We need 36,000 liners a year to insulate the slots of a wound motor stator, twelve to a motor. The coils are of 1.12 mm enamelled wire on a 325 V bus, and the winding may reach 120 °C.

Distances are from the motor's axis along each pole. Poles stand 30° apart and are 10 mm wide. The slot runs from the shoes' undersides at 44 mm to flats on the yoke at 55 mm. Shoes are alternately 12.07 and 16.44 mm wide and reach in to the bore at 40.18 mm, where a rotor turns; nothing may enter that bore. The edges of the shoes' undersides are rounded to 0.25 mm. The stack is 144 mm long, with a 2 mm plastic insulator on each end face that leaves the slots open.

The wire is laid by a needle through the slot's mouth, so it can scrape the shoes' edges. Copper needs as much of the slot as you can leave it.

Every face of iron that the wire can touch has to be covered, in as little thickness as possible. A 0.25 mm PET film does this. It is cut as a strip on a steel-rule die and folded hot to the slot's outline, with 0.05 mm of play to the iron.

The film does not stop under the shoes. It wraps round their edges and runs in to 41.5 mm from the axis, so the needle's wire meets film at the mouth, while over 1.7 mm is left to the bore. One leg is folded for the narrow shoe and the other for the wide one.

The liner is 150 mm long and stands 3 mm past the stack at each end. That passes the 2 mm end insulators and gives 3 mm of creepage from wire to iron. Folds have an inner radius of one film thickness. The coils hold the liner in place.

The part in CadQuery (millimetres):

```python
"""Slot liner."""

import math
import cadquery as cq

STACK_L = 144
ROTOR_D, AIR_GAP = 80, 0.18
STATOR_BORE = ROTOR_D + 2 * AIR_GAP
POLES, POLE_W, SHOE_U, YOKE_U = 12, 10, 44, 55
POLE_TEETH = ((3, 7.2), (4, 6.9))  # teeth and their pitch in degrees, on poles that alternate
STATOR_TOOTH = 2
LINER_T, LINER_PLAY, LINER_MOUTH_U, LINER_OUT = 0.25, 0.05, 41.5, 3  # it wraps the shoes' edges and passes the stack, for 3 mm of creepage
LINER_L = STACK_L + 2 * LINER_OUT


def polar(r, angle):
    return r * math.cos(math.radians(angle)), r * math.sin(math.radians(angle))


def turn(point, angle):
    c, s = polar(1, angle)
    return (point[0] * c - point[1] * s, point[0] * s + point[1] * c, *point[2:])


def rounding(before, corner, after):
    """Start, middle and end of the arc that rounds a corner (x, y, radius); a sharp corner is its own point."""
    point = cq.Vector(*corner[:2])
    if len(corner) < 3:
        return [(point.x, point.y)]
    back, on = ((cq.Vector(*c[:2]) - point).normalized() for c in (before, after))
    half = back.getAngle(on) / 2
    reach, rise = corner[2] / math.tan(half), corner[2] / math.sin(half) - corner[2]
    arc = [point + back * reach, point + (back + on).normalized() * rise, point + on * reach]
    return [(p.x, p.y) for p in arc]


def outline(corners):
    """A closed profile through the corners (x, y), from a sharp first one; a third number rounds that corner."""
    bends = [rounding(corners[k - 1], c, corners[(k + 1) % len(corners)]) for k, c in enumerate(corners)]
    profile = cq.Workplane("XY").moveTo(*bends[0][0])
    for bend in bends[1:]:
        profile = profile.lineTo(*bend[0])
        if len(bend) == 3:
            profile = profile.threePointArc(bend[1], bend[2])
    return profile.close()


def mirrored(corners):
    return [(u, -v, *r) for u, v, *r in corners]


def shoe_half_width(pole):
    teeth, pitch = POLE_TEETH[pole % 2]
    return polar(STATOR_BORE / 2, (teeth - 1) * pitch / 2)[1] + STATOR_TOOTH / 2


def across_slot(side, other):
    """Corners given on a pole, as they lie about the middle of the slot beside it: those of this pole, and those of the next."""
    near, far = ([turn(c, -180 / POLES) for c in corners] for corners in (side, other))
    return near, mirrored(far)[::-1]


def liner_line(depth):
    """The liner's section, at this depth in the film, from the narrow shoe's flank to the wide one's. All folds have an inner radius of one thickness."""
    inset, wrap, fold = LINER_PLAY + depth, LINER_T + depth, 2 * LINER_T - depth
    flank = lambda w: [(LINER_MOUTH_U, w + inset), (SHOE_U + inset, w + inset, wrap), (SHOE_U + inset, POLE_W / 2 + inset, fold), (YOKE_U - inset, POLE_W / 2 + inset, fold)]
    near, far = across_slot(flank(shoe_half_width(0)), flank(shoe_half_width(1)))
    return [*near, ((YOKE_U - inset) / polar(1, 180 / POLES)[0], 0, fold), *far]


liner = outline(liner_line(0) + liner_line(LINER_T)[::-1]).extrude(LINER_L)

result = liner
```
